Customers bolt an 80 mm servo to three of our gear units, and one adapter should fit them all: 600 a year. It carries the motor's reaction, about 7.5 Nm, and keeps the grease from the motor.

Zero is the gear unit's rear face; measure towards the motor.
- Gear unit: a bearing of 42 mm outside diameter stands out 2 mm and centres the adapter. Six M4 threads, 7 deep, lie on a 59 mm circle at 60, 105, 150, 210, 255 and 300°. The joint must be sealed.
- Input shaft: 32 mm track for a 32 x 42 x 7 seal. From 13.5 to 28.5 it carries a clamp collar of 42 mm diameter, whose M6 screw lies crosswise, 16 mm off the axis, and is tightened with the motor in place. The shaft's bore ends 8.5 mm inside the gear unit.
- Motor: 80 mm square, pilot 70 x 3, four M6 on a 90 circle, shaft 19 x 40.

Oil mist is present.

The length follows from the shaft. The hub ends at 28.5, the motor's pilot needs 3 mm, and 1 mm of air makes 32.5 mm. A 40 mm motor shaft then stops 1 mm short of the bore's floor.

A single 70 mm bore, 22 deep, takes the pilot and gives the collar room to turn. It leaves a web of 10.5 mm: 2 mm for the bearing's rim, a shoulder, then 7.5 mm for the seal. The six M4 screws pass through this web with their heads inside the bore, hidden under the motor. An O-ring groove of 47 mm inside diameter lies between them and the bearing.

A 7 mm hole through one side, in line with the clamp screw, admits the 5 mm key. A push-in rubber plug then closes it against the oil mist. The motor's M6 threads are 12 deep in the corners, where the square leaves 7 mm of metal beside the bore.

It is milled from 6061 plate in three set-ups and anodised; 600 a year do not call for a die.

CAD program (CadQuery, mm):

```python
"""Large motor mount. z = 0 is the gear unit's rear face; the motor lies towards -z."""

import math
import cadquery as cq

EDGE = 0.3  # lead-in on turned edges, bored seats, reamed holes and the ends of teeth
GROOVE_WIDE = 2
GROOVE_DEEP = 1.15
PITCH = 1  # ISO metric coarse, M6
CLEAR = 4.5  # M4
BEARING_BORE, BEARING_OUTER = 30, 42  # 6806
BEARING_IN_MOUNT = 2  # the input bearing stands this far out of the cover, and pilots the mount
SEAL_Z = -3
KEY_HOLE = 7

# 80 mm servo frame: pilot 70 x 3, circle 90, shaft 19 x 35 or 40
SIDE, CORNER = 80, 6
PILOT, CIRCLE, THREAD = 70, 90, 6
SEAL_OUTER = 42
CLAMP_BORE, CLAMP_OUTER, CLAMP_WIDE = 22, 42, 15
SHORT = 4
WEB = 10.5
O_RING = 47
SCREW_R = 29.5
SCREWS_AT = (60, 105, 150, 210, 255, 300)
LARGE_MOUNT = 32.5  # length; the hub ends short of the motor's face, clear of its pilot


def polar(r, angles):
    return [(r * math.cos(math.radians(a)), r * math.sin(math.radians(a))) for a in angles]


def shoulder(bore, outer):
    """The bore of a shoulder that touches a bearing's outer ring only."""
    return round(2 * (outer - (outer - bore) * 0.23) + 0.49) / 2


clamp_z = SHORT - LARGE_MOUNT + CLAMP_WIDE / 2  # the middle of the clamp collar
clamp_arm = (CLAMP_BORE + CLAMP_OUTER) / 4  # from the axis to the clamp's screw

body = (
    cq.Workplane("XY")
    .rect(SIDE, SIDE)
    .extrude(-LARGE_MOUNT)
    .edges("|Z")
    .chamfer(CORNER)
    .faces("|Z")
    .edges()
    .chamfer(EDGE)
)

# Bearing seat, shoulder, seal seat and motor pilot, from the front to the rear
bearing_r = BEARING_OUTER / 2
shoulder_r = shoulder(BEARING_BORE, BEARING_OUTER) / 2
seal_r = SEAL_OUTER / 2
bores = (
    cq.Workplane("XZ")
    .polyline([
        (0, 0),
        (bearing_r + EDGE, 0),
        (bearing_r, -EDGE),
        (bearing_r, -BEARING_IN_MOUNT),
        (shoulder_r, -BEARING_IN_MOUNT),
        (shoulder_r, SEAL_Z),
        (seal_r, SEAL_Z),
        (seal_r, -WEB + EDGE),
        (seal_r + EDGE, -WEB),
        (PILOT / 2, -WEB),
        (PILOT / 2, -LARGE_MOUNT),
        (0, -LARGE_MOUNT),
    ])
    .close()
    .revolve(360, (0, 0), (0, 1))
)

groove = (
    cq.Workplane("XY")
    .circle(O_RING / 2 + GROOVE_WIDE)
    .circle(O_RING / 2)
    .extrude(-GROOVE_DEEP)
)

# Blind holes are drilled on, flat, past the tap
rear = cq.Workplane("XY", origin=(0, 0, -LARGE_MOUNT))
motor_points = polar(CIRCLE / 2, range(45, 360, 90))
taps = rear.pushPoints(motor_points).circle(THREAD / 2).extrude(2 * THREAD)
tap_drills = (
    rear.pushPoints(motor_points)
    .circle((THREAD - PITCH) / 2)
    .extrude(2 * THREAD + 2 * PITCH)
)

screw_holes = (
    cq.Workplane("XY", origin=(0, 0, -WEB))
    .pushPoints(polar(SCREW_R, SCREWS_AT))
    .circle(CLEAR / 2)
    .extrude(WEB)
)

# in line with the clamp's screw
wall = SIDE / 2 - math.sqrt((PILOT / 2) ** 2 - (clamp_arm + KEY_HOLE / 2) ** 2)
key_hole = (
    cq.Workplane("YZ", origin=(-SIDE / 2, clamp_arm, clamp_z))
    .circle(KEY_HOLE / 2)
    .extrude(math.ceil(wall))
)

result = (
    body.cut(bores)
    .cut(groove)
    .cut(taps)
    .cut(tap_drills)
    .cut(screw_holes)
    .cut(key_hole)
)
```
